Six rods carry the small platform of a parallel robot, and the platform carries the tool's turning drive. It moves at up to 3 g, so keep it light.

The origin is the tool axis at the height of the ball centres. The balls sit in three pairs, 120° apart: 116 mm between the two, on a line 69 mm from the axis. Each ball's stud points inward along that line. Its 16 mm shoulder is 26 mm from the ball's centre, followed by a ground 10.5 mm pilot, 5 mm long, and an M10 thread to 22 mm.

The drive's flange, 86 mm across, rests at z = 0 from above. It has a 64 mm pilot, 7 mm long, and eight holes on a 79 mm circle, one of them 7.5° anticlockwise from the first pair.

Also needed: a threaded M14 × 1 hole for an air elbow, 50 mm out and 19 mm anticlockwise in the second pair's sector, and a 6 mm gauge hole 52 mm out toward the first pair.

A rod loads its ball with up to 1,200 N. 150 a year.

The rods act on balls that stand 26 mm off the platform, so each stud puts 1,200 × 26 = 31 N m into the metal that holds it. Three bars, 16 mm square and 64 mm long, take the studs in their ends. Round the 10.5 mm bore that is about 51 MPa, well within 7075.

Between the bars an 8 mm deck is enough. Its sides curve in to 44 mm from the axis, just outside the drive's 43 mm flange radius, which saves weight where nothing is fastened.

A 64 mm bore centres the drive, and eight M4 threads on the 79 mm circle hold it.

Level motion depends on equal ball spans. So the studs are centred by bores, 6 mm deep, and not by their threads, and the bar ends are held to 0.02 mm. Milling from one block keeps the bars, deck and bores in one piece, with no joint to shift.

The model, in FreeCAD:

```python
"""Platform."""

import math

import FreeCAD as App
import Part
from FreeCAD import Vector

CHAINS = (0, 120, 240)
PLATFORM_R = 69
PITCH = {3: 0.5, 4: 0.7, 5: 0.8, 6: 1, 8: 1.25, 10: 1.5, 16: 2}
LEAD_IN = 0.5
PILOT_PLAY = 0.04  # in the bores that take a bought unit's pilot
CROSS_L = 64
STUD_THREAD = 10
STUD_TAP_L = 25
STUD_PILOT = 10.5
STUD_BORE_L = 6
BAR, DECK_T, DECK_WAIST = 16, 8, 44
DECK_TOP = DECK_T - BAR / 2
PORT_AT = (19, -50)
UNION_D = 14
GAUGE_AT, GAUGE_PIN = (0, -52), 6  # takes the pin of the gauge that sets the fourth axis by the tool's dowel hole
WRIST_PILOT = 64
WRIST_PCD = 79
WRIST_SCREW = 4
WRIST_SCREWS = 8
WRIST_MOTOR_TURN = 30

Z = Vector(0, 0, 1)


def polar(r, angle):
    return Vector(r * math.cos(math.radians(angle)), r * math.sin(math.radians(angle)), 0)


def turned(point, angle):
    return App.Rotation(Z, angle).multVec(Vector(*point))


def ring_of(pcd, count, start=0):
    return [polar(pcd / 2, start + 360 * k / count) for k in range(count)]


def spun(*points):
    """A solid of revolution about Z through (radius, height) points."""
    profile = [Vector(r, 0, h) for r, h in points]
    face = Part.Face(Part.makePolygon(profile + profile[:1]))
    return face.revolve(Vector(0, 0, 0), Z, 360)


def tap_drill_depth(d, depth):
    return depth + 3 * PITCH[d]


def tapped_hole(d, depth):
    """A blind thread from z = 0 down, over its tap drill."""
    core, floor = (d - PITCH[d]) / 2, tap_drill_depth(d, depth)
    return spun((0, 0), (0, -floor - core * math.tan(math.radians(20))), (core, -floor), (core, -depth), (d / 2, -depth), (d / 2, 0))


def lead_in(d):
    """The chamfer at the mouth of a bore that runs from z = 0 down."""
    return spun((0, 0), (0, -LEAD_IN), (d / 2, -LEAD_IN), (d / 2 + LEAD_IN, 0))


def stud_seat():
    """The bore for a stud's pilot, from z = 0 down, and its thread."""
    pilot = Part.makeCylinder(STUD_PILOT / 2, STUD_BORE_L, Vector(0, 0, -STUD_BORE_L))
    return tapped_hole(STUD_THREAD, STUD_TAP_L).fuse([pilot, lead_in(STUD_PILOT)]).removeSplitter()


def through_hole(at, d):
    return Part.makeCylinder(d / 2, 2 * BAR, Vector(at[0], at[1], -BAR))


WRIST_HOLES = [turned(at, WRIST_MOTOR_TURN) for at in ring_of(WRIST_PCD, WRIST_SCREWS, 180 / WRIST_SCREWS)]
PORT = turned(PORT_AT, CHAINS[1])
BAR_ENDS = [
    App.Placement(Vector(0, 0, 0), App.Rotation(Z, chain))
    * App.Placement(Vector(way * CROSS_L / 2, -PLATFORM_R, 0), App.Rotation(Vector(0, 1, 0), way * 90))
    for chain in CHAINS
    for way in (-1, 1)
]


def platform_outline():
    """Three lobes, each ending in a bar, with hollow flanks between them."""
    near, far = PLATFORM_R - BAR / 2, PLATFORM_R + BAR / 2
    edges = []
    for chain in CHAINS:
        bar = [turned(p, chain) for p in ((-CROSS_L / 2, -near), (-CROSS_L / 2, -far), (CROSS_L / 2, -far), (CROSS_L / 2, -near))]
        edges += Part.makePolygon(bar).Edges
        edges.append(Part.Arc(bar[-1], polar(DECK_WAIST, chain - 30), turned((-CROSS_L / 2, -near), chain + CHAINS[1])).toShape())
    return Part.Face(Part.Wire(edges))


outline, stud_hole = platform_outline(), stud_seat()

deck = outline.translated(Vector(0, 0, DECK_TOP)).extrude(Vector(0, 0, -DECK_T))
bar = Part.makeBox(CROSS_L, BAR, BAR, Vector(-CROSS_L / 2, -PLATFORM_R - BAR / 2, -BAR / 2))
platform = deck.fuse([bar.rotated(Vector(0, 0, 0), Z, chain) for chain in CHAINS]).removeSplitter()

platform = platform.cut(through_hole((0, 0), WRIST_PILOT + PILOT_PLAY))
platform = platform.cut(lead_in(WRIST_PILOT + PILOT_PLAY).translated(Vector(0, 0, DECK_TOP)))
holes = [through_hole(at, WRIST_SCREW) for at in WRIST_HOLES]
holes.append(through_hole(PORT, UNION_D))
holes.append(through_hole(GAUGE_AT, GAUGE_PIN))
holes += [stud_hole.transformed(end.toMatrix()) for end in BAR_ENDS]
platform = platform.cut(holes).removeSplitter()

result = platform
Part.show(result)
```
